This cover seals a robot's first motor into its turret, against powder outside and up to 0.03 MPa of air inside. From the turret's axis (x forward) and its flat top, 272 mm across: the motor is 80 mm square at x −60, y 0 and 66 mm high, with sockets out to y 55; ten M6 threads lie at 126 mm radius at 102, 124, 146, 168, 190 and 212°, and at (−43, −69), (2, −69), (33, −45) and (−7, 60). A cable duct begins at y −77, and the shoulder fills x over 4 with y over −18. Leaned back 71.3°, as far as its squeezed buffer lets it, the lower arm passes 95 mm above the top at x −18 and 76 mm at x 40; the gasket takes 1 mm, tooling may cost €8,000, and 400 are made a year.

The outline has to follow a round turret, a duct and a shoulder, so I cast it in A356 in sand, with 6 mm walls, 5 mm round the screw grooves, and 1.2° of draft.

The round side carries the turret's 136 mm radius upward. A flat side at y −76 stays 1 mm from the duct, and a nook cornered at (0, −22) stays at least 3 mm from the shoulder. The roof is 93 mm high, with a lower ledge beyond y 88 that falls from 68 mm to 59 mm at the rim. From x −27 forward it slopes down at 18°. On its gasket the slope stands 91 mm above the turret's top at x −18 and 72 mm at x 40, so the leaning arm clears it by over 3 mm. A slope that began at x −18 would leave the arm 1 mm at most, and sand castings can vary by more than that.

Each screw stands in an upright groove, open outward and widening upward, so a straight key reaches it and the pattern draws. The flange under the heads is 7 mm thick.

Even over the full 176 × 212 mm outline, the air lifts with only 1.1 kN, or 112 N a screw.

The model, in CadQuery:

```python
"""Turret cover. Its underside is z = 0, and lies on the gasket, 1 mm above the turret's flat top."""

import math
import cadquery as cq

DRAFT = math.tan(math.radians(1.2))
SPOT_FACE = 2  # depth of a screw's seat in a cast face
CLEAR = {3: 3.4, 4: 4.5, 5: 5.5, 6: 6.6, 8: 9, 10: 11, 12: 13.5, 16: 18}
TURRET_R = 136
COVER_H, COVER_EDGE, COVER_TOP_R = 93, 77, 118
LEDGE_H = 68
COVER_FRONT, COVER_SIDE, COVER_STEP, COVER_WALL, COVER_FLANGE = 40, -76, 88, 6, 7
FLUTE_CIRCLE, FLUTE_R, FLUTE_STEP, FLUTE_FIRST = 252, 8, 22, -104
COVER_NOOK, COVER_BEVEL = (0, -22), (-18, 90, 18)  # corner of its nook round the turret's shoulder; x and height of a point on the bevel under the lower arm, and its slope
COVER_SIDE_SCREWS, COVER_FRONT_SCREWS = (-43, 2), [(COVER_FRONT, -45), (COVER_NOOK[0], 60)]


def polar(radius, angle, about=(0, 0)):
    return about[0] + radius * math.cos(math.radians(angle)), about[1] + radius * math.sin(math.radians(angle))


def corners(width, height):
    return [(a * width / 2, b * height / 2) for a, b in ((1, 1), (-1, 1), (-1, -1), (1, -1))]


def banded(circles, z, inset=0):
    """The outline, at height z, of a band round circles (x, y, radius), listed anticlockwise."""
    circles = [(x, y, r - inset) for x, y, r in circles]
    pairs = list(zip(circles, circles[1:] + circles[:1]))
    normals = [math.degrees(math.atan2(b[1] - a[1], b[0] - a[0]) - math.acos((a[2] - b[2]) / math.dist(a[:2], b[:2]))) for a, b in pairs]

    def point(circle, angle):
        return cq.Vector(*polar(circle[2], angle, circle), z)

    edges = []
    for k, (a, b) in enumerate(pairs):
        start, end = normals[k - 1], normals[k]
        edges.append(cq.Edge.makeThreePointArc(point(a, start), point(a, start + (end - start) % 360 / 2), point(a, end)))
        edges.append(cq.Edge.makeLine(point(a, end), point(b, end)))
    return cq.Wire.assembleEdges(edges)


def oblong(width, height, radius, about=(0, 0)):
    """Corner circles of a rounded rectangle."""
    return [(about[0] + x, about[1] + y, radius) for x, y in corners(width - 2 * radius, height - 2 * radius)]


def drafted(circles, bottom, top, inset=0, lean=DRAFT):
    """An upright body that leans in from its bottom by the draft, or out if the lean is negative."""
    sections = [banded(circles, z, inset + (z - bottom) * lean) for z in (bottom, top)]
    return cq.Workplane(obj=cq.Solid.makeLoft(sections, True))


FLUTE_ANGLES = [FLUTE_FIRST - k * FLUTE_STEP for k in range(8)]  # the first two are in the cable duct
COVER_FLUTES = ([(*polar(FLUTE_CIRCLE / 2, a), a) for a in FLUTE_ANGLES[2:]] + [(x, COVER_SIDE + 7, -90) for x in COVER_SIDE_SCREWS]
                + [(x - 7, y, 0) for x, y in COVER_FRONT_SCREWS])
COVER_SCREWS = [f[:2] for f in COVER_FLUTES]


def flute(x, y, angle, radius, floor, top, splay=3):
    """An upright groove over a screw, open toward `angle` and widening upward."""
    circles = [(x, y, radius), (*polar(18, angle, (x, y)), radius + splay)]
    return drafted(circles, floor, top, lean=-DRAFT)


def turret_crown(edge, top, top_radius, wall=0, foot=0):
    """The turret's round, carried on upward to a bevelled edge."""
    r = TURRET_R - wall
    points = [(0, foot), (r, foot), (r - edge * DRAFT, edge - wall / 2), (top_radius - wall / 2, top - wall), (0, top - wall), (0, foot)]
    profile = cq.Sketch().polygon(points).vertices("not(<X or >X)").fillet(5)
    return cq.Workplane("XZ").placeSketch(profile).revolve(360, (0, 0, 0), (0, 1, 0))


def turret_cover_body(wall, foot):
    points = [(COVER_STEP - wall, LEDGE_H - wall), (150, LEDGE_H - wall - 12), (150, 110), (COVER_STEP - wall - 3, 110), (COVER_STEP - wall, LEDGE_H - wall)]
    profile = cq.Sketch().polygon(points).vertices("not(<X or >X)").fillet(4)
    step = cq.Workplane("YZ").placeSketch(profile).extrude(TURRET_R + 1, both=True)

    far = 160
    block = drafted(oblong(200, far - COVER_SIDE, 10, (COVER_FRONT - 100, (far + COVER_SIDE) / 2)), foot, foot + 110, inset=wall)
    nook = drafted(oblong(200, 200, 6, (COVER_NOOK[0] + 100, COVER_NOOK[1] + 100)), foot - 1, 110,
                   inset=-wall - (foot - 1) * DRAFT, lean=-DRAFT)

    # the slope under the leaning lower arm
    bevel = (
        cq.Workplane("XY", origin=(0, 0, -wall))
        .box(120, 2 * TURRET_R, 40, centered=(True, True, False))
        .rotate((0, 0, 0), (0, 1, 0), COVER_BEVEL[2])
        .translate((COVER_BEVEL[0], 0, COVER_BEVEL[1]))
    )

    body = (
        turret_crown(COVER_EDGE, COVER_H, COVER_TOP_R, wall, foot)
        .cut(step)
        .intersect(block)
        .cut(nook)
        .cut(bevel)
    )
    for x, y, angle in COVER_FLUTES:
        body = body.cut(flute(x, y, angle, FLUTE_R - 1 + wall * 0.8, foot - 1 if wall else COVER_FLANGE + SPOT_FACE, 110))
    return body


def make_turret_cover():
    """A cored casting, machined."""
    return (
        turret_cover_body(0, 0)
        .cut(turret_cover_body(COVER_WALL, -4))
        .copyWorkplane(cq.Workplane("XY", origin=(0, 0, COVER_FLANGE + SPOT_FACE)))
        .pushPoints(COVER_SCREWS)
        .cboreHole(CLEAR[6], 12, SPOT_FACE)
    )


result = make_turret_cover()
```
